A survey drone has a screwed hatch on top of its fuselage, over the autopilot. Rain must stay out when the hatch is closed.

- The hatch is 64 × 174 mm with 26 mm corners. It presses with a rim 1.5 mm wide along its edge.
- It sits in a recess 0.5 mm larger all round, above a flat ledge. The opening inside the ledge is 54 × 140 mm with 12 mm corners, on the same centre.
- Two round bosses, 9 mm across, stand on the ledge on the long centreline, 78 mm either side of the centre. The hatch is screwed down on them, which leaves 1.0 mm between rim and ledge.
- The seal stays on the ledge when the hatch is lifted, and can be replaced.
- Outdoors, -10 to 45 °C.
- 20 a year.

The bosses fix the closed gap at 1.0 mm, so the seal only has to be soft and a little thicker. I take closed-cell foam 1.5 mm thick. The rim squeezes it by a third, and the screws still pull up on the bosses, not on the foam.

The ring covers the ledge to within 0.5 mm of the recess's wall, 64 × 174 mm outside and 54 × 140 mm inside. That makes it 5 mm wide along the sides, which gives peelable tape enough area to hold it when the hatch comes off. The 1.5 mm rim lands fully on it.

Two 9.6 mm holes clear the bosses by 0.3 mm a side. They leave 3.2 mm of foam towards the opening, so the ring stays whole there. It is a flat outline, cut by laser from sheet with no tool to make.

The model, in FreeCAD:

```python
"""Hatch seal."""

import FreeCAD as App
import Part
from FreeCAD import Vector

PLAY = 0.3
HATCH, HATCH_SCREW_Y = (64, 174, 26), 78
HATCH_OPENING, HATCH_BOSS_D = (54, 140, 12), 9
HATCH_SEAL = (1.5, 1)  # foam on the ledge: free and squeezed


def rounded_plate(width, length, radius, height):
    plate = Part.makeBox(width, length, height, Vector(-width / 2, -length / 2, 0))
    corners = [e for e in plate.Edges if abs(e.Vertexes[0].Z - e.Vertexes[-1].Z) > height / 2]
    return plate.makeFillet(radius, corners)


def holes(places, d, height):
    return [Part.makeCylinder(d / 2, height, Vector(x, y, 0)) for x, y in places]


seal = rounded_plate(*HATCH, HATCH_SEAL[0])
seal = seal.cut(rounded_plate(*HATCH_OPENING, HATCH_SEAL[0]))
for hole in holes([(0, side * HATCH_SCREW_Y) for side in (-1, 1)], HATCH_BOSS_D + 2 * PLAY, HATCH_SEAL[0]):
    seal = seal.cut(hole)

result = seal
Part.show(result)
```
